Two hand holes in a welding robot's iron castings, each 72 mm wide and 62 mm high, have to be closed against dust and spatter, and each closure also holds a cable clamp that must come out through the hole with it. Measured from the hole's centre, the casting has four M5 threads at 45 mm to each side and 30 mm up and down, on a flat face 112 mm wide and 88 mm high, with a 1 mm rubber gasket to be squeezed to 0.8 mm; the clamp block, 16 by 58 mm, lies against the closure's inside and has M5 threads 18 mm above and below centre. The clamp carries only the light push of two spring-sheathed cable bundles, and 800 closures are needed a year.

A flat plate does both jobs, so this is a laser-cut blank of S235 with no bends, tumbled and painted. It is 3 mm thick.

At 108 × 86 mm it stays on the machined face and laps the hole by 18 mm at the sides and 12 mm above and below. The four casting screws sit beside the hole, in the wide side strips, 9 mm from the plate's edge.

Two more holes on the centre line take the clamp's screws from outside. The clamp can then be fixed to the plate while both are in the open, and the plate put back with the cables attached. These two holes lie inside the gasket, so only the screw heads and thread locker close them.

All six holes are 5.5 mm, for one screw size. The corners have 8 mm radius. The bare plate is symmetrical, so either way up will do. With the clamp on it, the same holes would let it go back upside down and give the cables half a turn, so mark its top edge before taking it off.

The model, in build123d:

```python
"""Hatch cover."""

import math
from functools import cache
from typing import NamedTuple
from build123d import *

CLEAR = {3: 3.4, 4: 4.5, 5: 5.5, 6: 6.6, 8: 9, 10: 11}
HATCH_SIZE = (108, 86)
HATCH_T = 3
HATCH_SCREWS = [(u, v) for u in (-45, 45) for v in (-30, 30)]
LOOP_SCREWS = [(0, -18), (0, 18)]


class Side(NamedTuple):
    """A face square to an axis: the way it looks and where it lies. u and v are the other two axes."""
    way: str
    level: float

    @property
    def axis(self):
        return "XYZ".index(self.way[1])

    @property
    def sign(self):
        return 1 if self.way[0] == "+" else -1

    @property
    def out(self):
        return Vector(*(self.sign * (k == self.axis) for k in range(3)))

    @property
    def plane(self):
        return Plane(self.point(), self.point(1) - self.point(), (Plane.YZ, Plane.XZ, Plane.XY)[self.axis].z_dir)

    def point(self, u=0, v=0, up=0):
        xyz = [u, v]
        xyz.insert(self.axis, self.level + self.sign * up)
        return Vector(*xyz)

    def sunk(self, depth):
        return Side(self.way, self.level - self.sign * depth)

    def place(self, u=0, v=0, up=0, turn=0):
        return Plane(self.point(u, v, up), self.plane.x_dir, self.out).location * Rot(0, 0, turn)

    def places(self, spots, up=0):
        return [self.place(u, v, up) for u, v in spots]


def tangents(circles, inset=0):
    """The straight runs between circles (u, v, r) that are passed anticlockwise; a negative r is a hollow."""
    runs = []
    for (u0, v0, r0), (u1, v1, r1) in zip(circles, circles[1:] + circles[:1]):
        angle = math.atan2(v1 - v0, u1 - u0) - math.acos((r0 - r1) / math.hypot(u1 - u0, v1 - v0))
        normal = Vector(math.cos(angle), math.sin(angle))
        runs.append((Vector(u0, v0) + normal * (r0 - inset), Vector(u1, v1) + normal * (r1 - inset)))
    return runs


def outline(circles, inset=0):
    runs, edges = tangents(circles, inset), []
    for (start, end), (following, _) in zip(runs, runs[1:] + runs[:1]):
        edges.append(Edge.make_line(start, end))
        if (following - end).length > 1e-6:
            edges.append(Edge.make_tangent_arc(end, end - start, following))
    return Face(Wire(edges))


def corners(points):
    """The circles that round the corners (u, v, r) of an anticlockwise polygon."""
    circles = []
    for k, (u, v, *r) in enumerate(points):
        here, r = Vector(u, v), r[0] if r else 0
        come = (here - Vector(*points[k - 1][:2])).normalized()
        go = (Vector(*points[(k + 1) % len(points)][:2]) - here).normalized()
        turn = come.cross(go).Z
        centre = here + (go - come) * (r / abs(turn)) if r else here
        circles.append((centre.X, centre.Y, math.copysign(r, turn)))
    return circles


def oblong(u0, u1, v0, v1, r):
    return [(u0 + r, v0 + r, r), (u1 - r, v0 + r, r), (u1 - r, v1 - r, r), (u0 + r, v1 - r, r)]


def window(size, r, v=0):
    return oblong(-size[0] / 2, size[0] / 2, v - size[1] / 2, v + size[1] / 2, r)


def turned(profile, place=Location()):
    """A half section (r, z) or (r, z, corner radius), anticlockwise, revolved about z."""
    with BuildPart() as body:
        revolve(Plane.XZ * outline(corners(profile)), Axis.Z)
    return place * body.part


def holes(side, spots, d, depth):
    """Plain holes in a sheet or a bought part."""
    sink(side, spots, [(0, -depth), (d / 2, -depth), (d / 2, 0), (0, 0)])


def sink(side, spots, profile):
    cutter = turned(profile)
    add([place * cutter for place in side.places(spots)], mode=Mode.SUBTRACT)


def cut_sheet(thickness, edge, bores=(), windows=()):
    """An outline with round holes (spots, diameter) and windows."""
    with BuildPart() as sheet:
        extrude(outline(edge), thickness)
        for spots, d in bores:
            holes(Side("+Z", thickness), spots, d, thickness)
        for circles in windows:
            extrude(outline(circles), thickness, mode=Mode.SUBTRACT)
    return sheet.part


HATCH_COVER = (window(HATCH_SIZE, 8), [(HATCH_SCREWS + LOOP_SCREWS, CLEAR[5])])


@cache
def make_hatch_cover():
    """Carries the clamp of the two cable bundles, and brings it out through the hand hole."""
    return cut_sheet(HATCH_T, *HATCH_COVER)


result = make_hatch_cover()
```
